- Carries a vacuum storage block of about 8 kg (estimate, with holders) above the mains parts of a benchtop machine.
- Datum: deck top, midway along the block; x from the stand's left limit to the right, y along the block.
- Block: 216 long, x 3.5 to 120.5, underside at 278. M4 threads in both ends at x 15.5 and 98.5, height 287.
- Pipe fittings (14 hexagon) in its ends at x 38.5 and 72.5, height 297. Gauges (27 hexagon) on its left face, height 311.
- Deck nuts: M4 at x 18.5 and 78.5, y ±119.
- Between deck and block: a power supply, 159 x 97, two relays and a terminal rail. Their leads leave at both ends.
- A shelf with M4 nuts joins from the left at y ±85, height 227.
- Pulling a holder: 16 N along x at height 311.
- Room to x 127 and y ±140.
- Dry indoor air; 60 a year. All in mm.

A channel open to the right does both jobs: two wings hold the block by its ends, and the web between them is an upright face for the electrical parts. It is one piece of 1.5 mm steel, laser cut, folded and zinc plated, with no welding.

The wings are 216.3 mm apart inside, ±0.2. The block is 216 mm long, so wings 216 mm apart would leave no play for it, and a channel folded 0.2 mm narrow would not take it. The play is now 0.1 to 0.5 mm, and the block's screws draw the wings in. A holder's pull makes 16 x 0.311 = 5 N m, and the wings take it in their own plane, where sheet is stiff. The feet turn outward, which keeps the floor between the wings free.

The top edge is at 294 mm, just under the gauges' hexagons, whose corners come down to 295.4 mm. Notches 58 mm wide and 9 mm deep pass the pipe fittings and leave a tab for a screw on either side.

Each wing has a window of 72 x 220 mm for the leads. Holes of 5.5 mm for the M4 screws of block, deck and shelf let these parts be lined up. The web is also pierced for the parts' screws and nuts, for three 16 mm grommets and for cable ties.

The part in FreeCAD (millimetres):

```python
"""Storage stand. A channel about the foot of its web: the bank sits between its wings, the mains parts hang on its web."""

import math

import FreeCAD as App
import Part
from FreeCAD import Vector

RIGHT, BACK, FRONT, UP = Vector(1, 0, 0), Vector(0, 1, 0), Vector(0, -1, 0), Vector(0, 0, 1)
SIDES = (-1, 1)
CLEAR = {2: 2.2, 3: 3.4, 4: 4.5, 5: 5.5, 6: 6.6, 8: 9}
CLINCH = {3: (4.2, 6.3, 1.5), 4: (5.4, 7.9, 2), 6: (8.7, 11, 4)}  # hole, body, height
SHEET = 1.5
DECK_Z = 28
DECK_T = 3
STORAGE = Vector(257, 310, 339)
STATION_PITCH = 54
BANK_L = 4 * STATION_PITCH
VACUUM_X = -82
BACKFILL_X = -48
BANK_SCREWS = [(x, -24) for x in (-105, -22)]
STAND_X, STAND_END, STAND_TOP, STAND_FOOT = 136.5, 248, 322, 18
STAND_FOOT_ENDS, STAND_WINDOW, STAND_WINDOW_Z, STAND_NOTCH = (8, 90), (72, 220, 12), 140, (58, 18, 4)
STAND_INSIDE = BANK_L + 0.3  # play for the bank in a channel folded up to 0.2 narrow; its screws draw the wings in
WEB_X = STAND_X + SHEET
STAND_SCREWS = [(x, STORAGE.y + s * (BANK_L / 2 + 11)) for x in (155, 215) for s in SIDES]
SUPPLY_Y, SUPPLY_Z = 295, 190
SUPPLY_SCREWS = [(a * 58.5, b * 38.5) for a in SIDES for b in SIDES]
RELAY_YS, RELAY_SCREW, RAIL_Z = (226.5, 272.5), 23.8, 88
RAIL_Y = 356
RAIL_SCREW = 54
SHELF_Z = 245
SHELF_WEB_SCREWS = [(y, SHELF_Z + 10) for y in (225, 395)]
TIE_SLOT, TIE_BRIDGE = (6, 3), 5
TIES = {  # name: place on the sheet's face, way out of that face, way of the bundle
    **{f"inlet {k}": ((238, STORAGE.y + STAND_INSIDE / 2, z), FRONT, UP) for k, z in enumerate((122, 75), 1)},
    **{f"lamp {k}": ((238, STORAGE.y - STAND_INSIDE / 2, z), BACK, UP) for k, z in enumerate((110, 205), 1)},
    "relay 1": ((148, STORAGE.y - STAND_INSIDE / 2, 240), BACK, UP),
    **{f"relay {k}": ((WEB_X, y, 132), RIGHT, BACK) for k, y in enumerate((240, 300), 2)},
    **{f"supply {k}": ((WEB_X, y, 295), RIGHT, BACK) for k, y in enumerate((285, 370), 1)},
    "interlock": ((148, STORAGE.y + STAND_INSIDE / 2 + SHEET, 215), BACK, UP),
    **{f"station {k}": ((WEB_X, y, 273), RIGHT, BACK) for k, y in enumerate((292, 346), 3)}}
GROMMET_HOLE = 16
WEB_GROMMETS = [(216, 46), (218, 280), (250, 280)]


def outlined(corners):
    """The flat face whose outline runs through corners, each a point and the radius of its square corner."""
    points = [Vector(*p) for p, _ in corners]
    bends = []
    for k, (_, r) in enumerate(corners):
        p = points[k]
        u = (points[k - 1] - p).normalize()
        v = (points[(k + 1) % len(points)] - p).normalize()
        bends.append((p + u * r, p + (u + v) * (r * (1 - math.sqrt(0.5))), p + v * r))
    edges = []
    for k, (start, middle, end) in enumerate(bends):
        if corners[k][1]:
            edges.append(Part.Arc(start, middle, end).toShape())
        edges.append(Part.LineSegment(end, bends[(k + 1) % len(bends)][0]).toShape())
    return Part.Face(Part.Wire(edges))


def drill(points, way, d, depth):
    return [Part.makeCylinder(d / 2, depth, Vector(*p), way) for p in points]


def pocket(x, z, size):
    """A rounded rectangle (width, height, radius) about x and z, through both wings."""
    w, h, r = size
    corners = [((x + a * w / 2, -half, z + b * h / 2), r) for a, b in ((-1, -1), (1, -1), (1, 1), (-1, 1))]
    return outlined(corners).extrude(BACK * (2 * half))


def tie_bridges(origin):
    """Two slots for each cable tie."""
    length, width = TIE_SLOT
    slots = []
    for place, out, along in TIES.values():
        across = out.cross(along)
        a, b, tip = along * ((length - width) / 2), across * (width / 2), along * (width / 2)
        for s in SIDES:
            c = Vector(*place) - origin + across * (s * (TIE_BRIDGE + width) / 2)
            outline = Part.Wire([
                Part.LineSegment(c - a - b, c + a - b).toShape(),
                Part.Arc(c + a - b, c + a + tip, c + a + b).toShape(),
                Part.LineSegment(c + a + b, c - a + b).toShape(),
                Part.Arc(c - a + b, c - a - tip, c - a - b).toShape()])
            slots.append(Part.Face(outline).extrude(out * -DECK_T))
    return slots


def web_nuts():
    """(y, z) of the nuts for the two relays, then for the rail."""
    return [(y, RAIL_Z + s * RELAY_SCREW) for y in RELAY_YS for s in SIDES] + [(RAIL_Y + s * RAIL_SCREW, RAIL_Z) for s in SIDES]


half, reach, top = STAND_INSIDE / 2 + SHEET, STAND_END - STAND_X, STAND_TOP - DECK_Z
origin = Vector(STAND_X, STORAGE.y, DECK_Z)
bank = STORAGE - origin


def on_web(points):
    return [(0, y - STORAGE.y, z - DECK_Z) for y, z in points]


foot_z = 3 * SHEET
inside = half - SHEET
channel = outlined([
    ((reach, half, foot_z), 0),
    ((0, half, foot_z), 2 * SHEET),
    ((0, -half, foot_z), 2 * SHEET),
    ((reach, -half, foot_z), 0),
    ((reach, -inside, foot_z), 0),
    ((SHEET, -inside, foot_z), SHEET),
    ((SHEET, inside, foot_z), SHEET),
    ((reach, inside, foot_z), 0)]).extrude(UP * (top - foot_z))

feet = []
x0, x1 = STAND_FOOT_ENDS
for s in SIDES:
    toe = inside + STAND_FOOT
    feet.append(outlined([
        ((x0, s * inside, foot_z), 0),
        ((x0, s * inside, 0), 2 * SHEET),
        ((x0, s * toe, 0), 0),
        ((x0, s * toe, SHEET), 0),
        ((x0, s * half, SHEET), SHEET),
        ((x0, s * half, foot_z), 0)]).extrude(RIGHT * (x1 - x0)))
stand = channel.multiFuse(feet).removeSplitter()

cuts = [
    pocket(reach / 2, STAND_WINDOW_Z, STAND_WINDOW),
    pocket(bank.x + (VACUUM_X + BACKFILL_X) / 2, top, STAND_NOTCH)]  # clears the galleries' fittings
cuts += drill([(bank.x + x, -half, bank.z + z) for x, z in BANK_SCREWS], BACK, CLEAR[5], 2 * half)
cuts += drill([(x - STAND_X, y - STORAGE.y, 0) for x, y in STAND_SCREWS], UP, CLEAR[5], SHEET)
cuts += drill(on_web(SHELF_WEB_SCREWS), RIGHT, CLEAR[5], SHEET)
cuts += drill(on_web([(SUPPLY_Y + y, SUPPLY_Z + z) for y, z in SUPPLY_SCREWS]), RIGHT, CLEAR[3], SHEET)
cuts += drill(on_web(web_nuts()), RIGHT, CLINCH[4][0], SHEET)
cuts += drill(on_web(WEB_GROMMETS), RIGHT, GROMMET_HOLE, SHEET)
cuts += tie_bridges(origin)

result = stand.cut(cuts)
Part.show(result)
```
